- The gripping skin of one of two rollers that turn against each other and draw a fold of cloth bag up between them.
- The roller axes are parallel, 32 mm apart. The skin covers a soft core 28 mm across and 108 mm long, which yields under it.
- The neighbouring metal reaches 14.2 mm below the axes; the skin must meet the bag first.
- Fixed lips that strip the cloth off stand 17.3 mm from each axis.
- The rollers press on the cloth with 80 N, or 125 N at a thick seam, and pull with up to 110 N at about 50 rpm.
- Coin bags: dusty, abrasive cloth.
- Quantity: 6,000 a year.

The skin has to grip cloth and follow a core that gives way, so it is a thin rubber sleeve. NBR resists wear. It is pressed in a ribbed cavity round a core pin, which gives ribs and bore in one shot.

The outside is 33.4 mm across. With the axes 32 mm apart, the empty rollers already squeeze each other by 1.4 mm, so even a thin fold is held. The rubber stands 2.5 mm below the metal beside it and passes the stripping lips with 0.6 mm to spare.

Eighteen round grooves, 1.2 mm deep, run lengthwise and leave ribs about 3 mm wide. Their edges catch the cloth and start the fold. The bore is 28.1 mm, which leaves a thin glue line on the core. Under the grooves 1.45 mm of rubber remains, so the sleeve bends easily with the core.

The part in FreeCAD (millimetres):

```python
"""Roller."""

import FreeCAD as App
import Part
from FreeCAD import Vector

ROLLER_L = 108
ROLLER_R = 16.7
ROLLER_RIBS = 18
ROLLER_GROOVE_R = 1.5
ROLLER_BOND = 0.05
FOAM_R = 14  # the cores yield at 60 to 70 kPa, so the nip squeezes a fold of 1 with about 80 N, and a seam of 3 with 125 N

roller = Part.makeCylinder(ROLLER_R, ROLLER_L)
groove = Part.makeCylinder(ROLLER_GROOVE_R, ROLLER_L, Vector(ROLLER_R + 0.3, 0, 0))
grooves = [
    groove.rotated(Vector(0, 0, 0), Vector(0, 0, 1), i * 360 / ROLLER_RIBS)
    for i in range(ROLLER_RIBS)
]
bore = Part.makeCylinder(FOAM_R + ROLLER_BOND, ROLLER_L)

result = roller.cut(grooves + [bore])
Part.show(result)
```
